To zero the waist of a palletizing robot, a fitter slides an 8 mm setting pin through a fixed post and into a piece that hangs from the turning column. That hanging piece is yours.

Datum: an 8 mm dowel that stands 12 mm out of the column's flat underside, 274 mm from the waist axis. An M8 thread lies 18 mm to each side of it, on a line 4 degrees off the direction of turning. The pin comes from outside, square to that line, 52 mm below the underside and straight under the dowel. There are 13 mm to the gearbox inward of the dowel's centre, and about 21 mm to the sweep of the post outward. The pin's place must come back after removal. Hand forces only; indoors; 300 a year.

The piece is a block with a few exact holes, so I saw it from S235 flat bar and drill and ream it: 64 mm long, 20 thick and 60 high. Centred on the dowel it takes 10 mm each way, which leaves 3 mm to the gearbox and at least 7 to the post.

The dowel's hole and the pin's hole are both reamed to 8 mm, and their axes cross. If the block turns about its dowel within the play of its screws, the middle of the pin's hole doesn't move sideways. But the hole can skew by 1.6 degrees (0.5 mm of play at 18 mm), which is 0.56 mm over its length of 20 mm, and a pin that the post holds straight then won't enter. So the fitter leaves the screws loose, slides the pin through the post and the block, and tightens the screws with the pin in place; that way the zero comes back.

Two M8 screws go up through 9 mm holes. Their heads sit in 14 mm counterbores, 16 deep, which hides them and leaves 44 mm under the head. The counterbores pass beside the pin's hole with 7 mm of steel between. The pin's hole lies 8 mm above the lower end and runs through the full 20 mm, long enough to guide the pin straight.

CAD program (CadQuery, mm):

```python
"""Zero dog, drawn upside down: the origin is at the dowel, on the face that meets the column's underside; z points down in the robot, and y outward, to where the pin comes from."""

import cadquery as cq

MASTER_PIN = 8
DOG = (64, 20, 60)
DOG_SCREWS = 36
DOG_GRIP = 44
DOG_DOWEL = (8, 24)
DOG_PIN_AT = 52


def drilled(d, depth):
    """A drilled hole with its point, going up from the origin."""
    radius = d / 2
    return (
        cq.Workplane("XZ")
        .polyline([(0, 0), (radius, 0), (radius, depth), (0, depth + 0.6 * radius)])
        .close()
        .revolve(360, (0, 0), (0, 1))
    )


dog = (
    cq.Workplane("XY")
    .box(*DOG, centered=(True, True, False))
    .faces(">Z")
    .workplane(origin=(0, 0, DOG[2]))
    .rarray(DOG_SCREWS, 1, 2, 1)
    .cboreHole(9, 14, DOG[2] - DOG_GRIP)
    .faces(">Y")
    .workplane(origin=(0, DOG[1] / 2, DOG_PIN_AT))
    .hole(MASTER_PIN)
    .cut(drilled(DOG_DOWEL[0], DOG_DOWEL[1] / 2 + 2))
)

result = dog
```
